Needed: 50,000 pinions a year for a van's starter. Each meshes with the flywheel and is driven through a roller clutch on its own rear end. Heights are from the rear face.
- Ring gear: module 2.117, 12°. Nine teeth, tip diameter 25.3 to 26 mm. The pinion is thrown into it axially while turning clockwise, seen from the front.
- Eight rollers, 5 x 10 mm, run on a 27 mm race from 0 to 10. Each presses with up to 7.6 kN.
- Two half washers, 18.6 mm bore, hold the pinion from 10.5 to 11.3, with 0.1 mm of play each way. A cover in front of them ends at 11.8.
- At least 12 mm of the pinion must stand clear of the cover; total length 27.5 mm at most.
- Two bushes, 13.05 mm outside and 10 mm long, are pressed in, one at each end.
- Peak torque 50 N m. Greased; dust and splash at the teeth.

Nine teeth at 12° undercut below a profile shift of 0.81 module, so I use 0.9. Full-height tips would end at 27.1 mm, beyond where the flanks cross; 25.8 mm leaves a 0.7 mm land. The root is 17.5 mm and the bush seat 13 mm, so the rim is only 2.25 mm. That thin rim and the roller pressure decide the material: 16MnCr5, carburised, with a tough core.

The blank is cold forged with its teeth, since the wider race behind them would stop a broach, and is then turned. The teeth run out into a turned groove 17.3 mm in diameter and 1.85 mm wide, which also takes the half washers. Its corners have 0.5 mm radii and end at 18.3 mm, inside the washers' bore. The race is 10.4 mm long, which gives the 0.1 mm play. Race and bore are ground after hardening.

For entry into the ring gear, the tips are chamfered 2 x 1.4 mm and each trailing flank has a bevel 1.9 mm deep. At 26 mm overall, 14.2 mm stands clear of the cover.

The model, in CadQuery:

```python
"""Pinion."""

from math import acos, cos, degrees, pi, radians, sin, tan
import cadquery as cq

EDGE = 0.3
RACE_D = 27
TEETH, MODULE, PRESSURE, SHIFT = 9, 2.117, 12, 0.9
TIP_D, ROOT_D, ROOT_R, PINION_L = 25.8, 17.5, 0.7, 26
TIP_CHAMFER_W, TIP_CHAMFER_H = 2, 1.4
BEVEL_H, BEVEL_IN, BEVEL_OUT = 1.9, (9.6, 2.2), (15, 0.2)
RACE_L, GROOVE_D, GROOVE_W, GROOVE_FILLET = 10.4, 17.3, 1.85, 0.5  # the teeth run out into the half washers' groove
TEETH_Z = RACE_L + GROOVE_W
BUSH_SEAT = 13


def polar(r, angle):
    return cq.Vector(r * cos(radians(angle)), r * sin(radians(angle)), 0)


def tooth_gap():
    """All that lies between two involute teeth, out to just beyond their tips, centred on +x."""
    involute = lambda a: tan(a) - a
    alpha, beyond = radians(PRESSURE), TIP_D / 2 + 0.1
    base = MODULE * TEETH / 2 * cos(alpha)
    half = lambda r: degrees((pi / 2 + 2 * SHIFT * tan(alpha)) / TEETH + involute(alpha) - involute(acos(base / r)))
    flank = [(ROOT_D / 2 - 0.1, half(base)), *((r, half(r)) for r in (base + (beyond - base) * k / 8 for k in range(9)))]
    curve = cq.Edge.makeSpline([polar(r, 180 / TEETH - angle) for r, angle in flank])

    def fillet_centre(t):
        along = curve.tangentAt(t)
        return curve.positionAt(t) + cq.Vector(along.y, -along.x, 0) * ROOT_R

    # the root fillet touches both the flank and the root circle
    low, high = 0.0, 0.5
    for _ in range(50):
        start = (low + high) / 2
        if fillet_centre(start).Length < ROOT_D / 2 + ROOT_R:
            low = start
        else:
            high = start
    centre = fillet_centre(start)
    points = [curve.positionAt(start + (1 - start) * k / 16) for k in range(17)]
    root = centre.normalized() * (ROOT_D / 2)
    middle = centre + ((root + points[0]) * 0.5 - centre).normalized() * ROOT_R

    upper = [(p.x, p.y) for p in points]
    lower = [(p.x, -p.y) for p in reversed(points)]
    return (
        cq.Workplane("XY", origin=(0, 0, RACE_L + GROOVE_W / 2))
        .moveTo(root.x, -root.y)
        .threePointArc((ROOT_D / 2, 0), (root.x, root.y))
        .threePointArc((middle.x, middle.y), upper[0])
        .spline(upper[1:], includeCurrent=True)
        .threePointArc((beyond, 0), lower[0])
        .spline(lower[1:], includeCurrent=True)
        .threePointArc((middle.x, -middle.y), (root.x, -root.y))
        .close()
        .extrude(PINION_L)
    )


def bevel():
    """The lead-in on a tooth's trailing flank: a 90 degree vee that ends in a cone at the hub."""
    run, tip = cq.Vector(*BEVEL_OUT) - cq.Vector(*BEVEL_IN), cq.Vector(*BEVEL_IN, PINION_L - BEVEL_H)
    across, high = cq.Plane(tip, cq.Vector(0, 0, 1).cross(run), run), BEVEL_H + 0.1
    vee = cq.Workplane(across).polyline([(0, 0), (high, high), (-high, high)]).close().extrude(run.Length)
    cone = cq.Workplane(across).polyline([(0, 0), (high, high), (0, high)]).close().revolve(180, (0, 0, 0), (0, 1, 0))
    return vee.union(cone)


race, groove, tip, bore = RACE_D / 2, GROOVE_D / 2, TIP_D / 2, BUSH_SEAT / 2
pinion = (
    cq.Workplane("XZ")
    .moveTo(bore, EDGE)
    .lineTo(bore + EDGE, 0)
    .lineTo(race - EDGE, 0)
    .lineTo(race, EDGE)
    .lineTo(race, RACE_L)
    .lineTo(groove + GROOVE_FILLET, RACE_L)
    .tangentArcPoint((groove, RACE_L + GROOVE_FILLET), relative=False)
    .lineTo(groove, TEETH_Z - GROOVE_FILLET)
    .tangentArcPoint((groove + GROOVE_FILLET, TEETH_Z), relative=False)
    .lineTo(tip, TEETH_Z)
    .lineTo(tip, PINION_L - TIP_CHAMFER_H)
    .lineTo(tip - TIP_CHAMFER_W, PINION_L)
    .lineTo(bore + EDGE, PINION_L)
    .lineTo(bore, PINION_L - EDGE)
    .close()
    .revolve(360, (0, 0, 0), (0, 1, 0))
)
gap, vee = tooth_gap(), bevel()
for k in range(TEETH):
    pinion = pinion.cut(gap.rotate((0, 0, 0), (0, 0, 1), 360 / TEETH * (k + 0.5)))
for k in range(TEETH):
    pinion = pinion.cut(vee.rotate((0, 0, 0), (0, 0, 1), 360 / TEETH * k))

result = pinion
```
